A twin-boom aircraft carries its tail on two carbon tubes slung below the wing. Each tube hangs from two identical mounts, 70 mm apart along it. Design the mount.

- Datum: the tube's axis. The seat under the wing is 32 mm above it.
- An M5 bolt comes down through the wing on the mount's centre line and reaches 10 mm below the seat. Round the bolt, the seat is the end of an aluminium bush 7.9 mm across.
- A plate 15 mm wide surrounds the seat and can be pocketed 1 mm deep to suit the mount.
- The tube is 16 mm outside, 14 mm inside. At each mount it has an upright hole with a bonded sleeve, 3.4 mm bore.
- The tube must not slide or turn, and must come out for replacement with a hand tool from below.
- A gentle tail-first landing loads a mount with up to 320 N, up or down.
- 160 a year.

The mount needs a precise bore and strong threads in a small space, so I mill it from 6061-T6. The profile is one flat outline, 9 mm thick.

A ring of 24 mm with a 16.1 mm bore holds the tube, and a 10 mm stem rises to the seat. A 1.6 mm slit opens the ring on one side. One M3 screw from below passes through the ring, the tube's sleeve and into the stem. It draws the slit shut and pins the tube against sliding and turning. A flat at 11.5 mm below the axis seats its head.

The M5 thread is 12 mm deep for the 10 mm of bolt. Round it the stem keeps 2 mm of wall at the thinnest. Pulled down, the slit ring hangs partly on the M3 screw, which alone would see 320 / 5 = 64 MPa. Fillets of 4 mm blend stem and ring, and the bore's mouths are chamfered to lead the tube in.

The model, in CadQuery:

```python
"""Boom post. A slit ring on a stem. One screw from below draws the slit shut and pins the boom. The boom's axis is z, and y points up to the wing."""

import cadquery as cq

LEAD_IN = 0.3  # chamfer of the bore's mouths
CLEAR = {2: 2.4, 2.2: 2.4, 2.9: 3.2, 3: 3.4, 5: 5.5}  # clearance holes by screw
CORE = {2: 1.6, 2.2: 1.7, 2.9: 2.3, 3: 2.5, 5: 4.2, 8: 6.8}  # tap drills and pilots by screw
POST_TOP = 32
POST_T = 9
POST_WIDTH = 10
POST_RING = 24
POST_BORE = 16.1
POST_SLIT = 1.6
POST_FLAT = 11.5
POST_THREAD, POST_PIN_THREAD = 12, 8

stem = cq.Workplane("XY").box(POST_WIDTH, POST_TOP, POST_T, centered=(True, False, True))
flat = cq.Workplane("XY").box(POST_RING, 2, POST_T).translate((0, -POST_FLAT - 1, 0))
slit = cq.Workplane("XY").box(POST_RING, POST_SLIT, POST_T, centered=(False, True, True))

# ring and stem, with the corners between them rounded
part = (
    cq.Workplane("XY")
    .circle(POST_RING / 2)
    .extrude(POST_T / 2, both=True)
    .union(stem)
    .edges("|Z")
    .edges(cq.selectors.BoxSelector((-POST_WIDTH, 5, -POST_T), (POST_WIDTH, POST_RING, POST_T)))
    .fillet(4)
)

# bore with chamfered mouths, then the flat and the slit
part = (
    part.copyWorkplane(cq.Workplane("XY"))
    .circle(POST_BORE / 2)
    .cutThruAll()
    .faces("|Z")
    .edges(cq.selectors.RadiusNthSelector(1))
    .chamfer(LEAD_IN)
    .cut(flat)
    .cut(slit)
)

# clamp screw from below, and the wing screw from the top
middle = cq.Workplane("XZ")
top = cq.Workplane("XZ", origin=(0, POST_TOP, 0))
part = (
    part.copyWorkplane(middle)
    .circle(CLEAR[3] / 2)
    .cutBlind(POST_RING)
    .copyWorkplane(middle)
    .circle(CORE[3] / 2)
    .cutBlind(-(POST_BORE / 2 + POST_PIN_THREAD + 3))
    .copyWorkplane(middle)
    .circle(3 / 2)
    .cutBlind(-(POST_BORE / 2 + POST_PIN_THREAD))
    .copyWorkplane(top)
    .circle(CORE[5] / 2)
    .cutBlind(POST_THREAD + 3)
    .copyWorkplane(top)
    .circle(5 / 2)
    .cutBlind(POST_THREAD)
)

result = part
```
